Two lengthwise members tie the front and rear wheel mountings of a patrol robot to its middle. Design one. Datum: the robot's centre, x lengthwise, z = 0 on the mounting plates' top.
- It rests on two 6 mm aluminium plates that reach from x = 150 to 366 mm at each end.
- 30 mm square aluminium uprights stand on it at x = ±122 and ±290; two more hang below it at ±122.
- An equal member runs above, joined through the uprights. Together they take 640 N upward from a wheel at x = 290, held at x = 122.
- Sideways room from its centreline: 32 mm outboard to a steering case, 39 mm inboard to a loudspeaker.
- Permanent joints, damp air, 100 a year.

A square tube of 30 × 30 × 2 in 6063-T6 gives the uprights a seat of exactly their own width and clears the steering case by 17 mm. It is welded to plates and uprights.

Each of the two members takes half the wheel's 640 N. Held at both ends over 168 mm, it bends in an S: 320 × 84 = 27 N m, or 14 MPa on 1,960 mm³. Metal beside a weld in this alloy still bears about 65 MPa.

I saw it to 724 mm, so each end stops 4 mm short of the plate's edge and leaves a ledge for a weld across the end. The ends stay open, which vents the tube while it is welded, so it needs no holes at all.

The model, in build123d:

```python
"""Lower rail, drawn on end: z runs along it from the end that lies at the robot's x = -362, and its axis lies 15 mm above the plates' top."""

from build123d import *

SIDES = (-1, 1)
ARCH = [(141, 60, 0), (155, 327, 115), (332, 327, 150), (444, 256, 50), (455, 60, 0)]  # x, z, radius
ARCH_TOP = ARCH[1][1]
FOOT_Z = 976
TRAVEL = 20
GUIDE_Z = 363
GUIDE_L = 142
BUFFER_T = 6
TUBE, TUBE_WALL, POST_X, RAIL_Y, RAIL_HALF, FLOOR_Z, FLOOR_HALF = 30, 2, 122, 80, 362, 115, 298
PLATE_T = 6
DECK_TOP = ARCH_TOP + PLATE_T
BRIDGE_Z = GUIDE_Z + GUIDE_L + TRAVEL + BUFFER_T
TOWER_TOP = FOOT_Z - PLATE_T
TOP_RAIL = (-250, POST_X + TUBE / 2)
OUTRIGGER, OUTRIGGER_END, SHELL_SCREW_Y = 20, 246, 235
BRIDGE_BOLTS, SHELF_BOLT, SKID_BOLT, PAN_BOLT, STRAP_Y, SILL_BOLT = (235, 345), 70, 45, 225, 195, 258
NUT_HOLE = 9
NUT_HEAD = 11.3


def tube(length, holes, size, nuts=()):
    """Tube of size (x, y) along z, drilled across x at holes (y, z, diameter); nuts (z, side) are seats for rivet nuts in one wall."""
    with BuildPart() as cut:
        with BuildSketch():
            Rectangle(*size)
            Rectangle(*(side - 2 * TUBE_WALL for side in size), mode=Mode.SUBTRACT)
        extrude(amount=length)
        for y, z, d in holes:
            with Locations(Plane.YZ * Pos(y, z)):
                Cylinder(d / 2, size[0], mode=Mode.SUBTRACT)
        for z, side in nuts:
            with Locations(Plane((side * size[0] / 2, 0, z), z_dir=(side, 0, 0))):
                CounterSinkHole(NUT_HOLE / 2, NUT_HEAD / 2, 2 * TUBE_WALL, 90)
    return cut.part


def seats(half, places, wall=1):
    return [(half + side * at, wall) for at in places for side in SIDES]


WELD_VENT, SQUARE = [(0, 25, 4)], (TUBE, TUBE)
SHELF_RAIL_L, OUTRIGGER_L = 2 * POST_X - TUBE, OUTRIGGER_END - RAIL_Y - TUBE / 2
TUBES = {  # length, holes, size, rivet nuts
    "Floor tube": (2 * FLOOR_HALF, [], SQUARE, seats(FLOOR_HALF, (SKID_BOLT, PAN_BOLT), -1) + seats(FLOOR_HALF, (STRAP_Y, SILL_BOLT))),
    "Leg": (DECK_TOP - FLOOR_Z - TUBE, WELD_VENT, SQUARE),
    "Lower rail": (2 * RAIL_HALF, [], SQUARE),
    "Strut": (BRIDGE_Z - DECK_TOP - 2 * TUBE, WELD_VENT, SQUARE),
    "Upper rail": (2 * RAIL_HALF, [], SQUARE, seats(RAIL_HALF, (SHELF_BOLT, *BRIDGE_BOLTS))),
    "Tower post": (TOWER_TOP - TUBE - BRIDGE_Z, WELD_VENT, SQUARE),
    "Shelf rail": (SHELF_RAIL_L, [], SQUARE, seats(SHELF_RAIL_L / 2, (SHELF_BOLT,))),
    "Top rail": (TOP_RAIL[1] - TOP_RAIL[0], [], SQUARE),
    "Cross tube": (2 * RAIL_Y - TUBE, WELD_VENT, SQUARE),
    "Outrigger": (OUTRIGGER_L, [(0, OUTRIGGER_L - OUTRIGGER_END + SHELL_SCREW_Y, 7)], (OUTRIGGER, OUTRIGGER)),
}

result = tube(*TUBES['Lower rail'])
```
